The wheeled stand that carries a 340 kg robot through a factory needs a lengthwise member between its two crossmembers, which are 80 mm square tubes with their facing sides 1230 mm apart. Measured from the left one's face, the robot's post stands on top from 0 to 200 mm, and its last plate straddles the member with a notch 80.6 mm wide. If the robot's carriage is pushed to its far end, the right crossmember, centred at 1270 mm, pushes up with 2.8 kN; both ends are welded shut against the crossmembers, the stand is then baked, and 200 are needed a year.

The worst section is at the post's last plate, 1270 − 200 = 1070 mm from the upward push. The moment there is 2.8 × 1.07 = 3.0 kN·m.

An 80 × 80 × 3 mm square tube in S235 has a section modulus of about 22,000 mm³, so it sees about 135 MPa against a yield of 235 MPa. A 60 × 60 × 3 tube would reach about 255 MPa and bend for good. The 80 mm tube also lies flush with the crossmembers and, at its nominal size, enters the post's notch with 0.3 mm a side. Stock tube may be 1% over, though, and at 80.8 mm it would not go into 80.6 mm, so the notch must be widened to 81.2 mm before the post's plate is cut.

The part is stock tube sawn square to 1230 mm. Welding closes both ends, so a 6.6 mm hole in the underside, 600 mm from the left end, lets the heated air out. Underneath, it collects no dirt.

The part in CadQuery (millimetres):

```python
"""Spine."""

import cadquery as cq

TUBE = 80
TUBE_WALL = 3
TUBE_R = 6
LEFT_X = -110
RIGHT_X = 1200


def square_tube(length):
    bore = TUBE - 2 * TUBE_WALL
    outer = cq.Workplane("YZ").rect(TUBE, TUBE).extrude(length).edges("|X").fillet(TUBE_R)
    inner = cq.Workplane("YZ").rect(bore, bore).extrude(length).edges("|X").fillet(TUBE_R - TUBE_WALL)
    return outer.cut(inner)


def make_spine():
    vent = cq.Workplane("XY", origin=(600, 0, -TUBE / 2)).circle(6.6 / 2).extrude(TUBE_WALL)
    return square_tube(RIGHT_X - LEFT_X - TUBE).cut(vent)


result = make_spine()
```
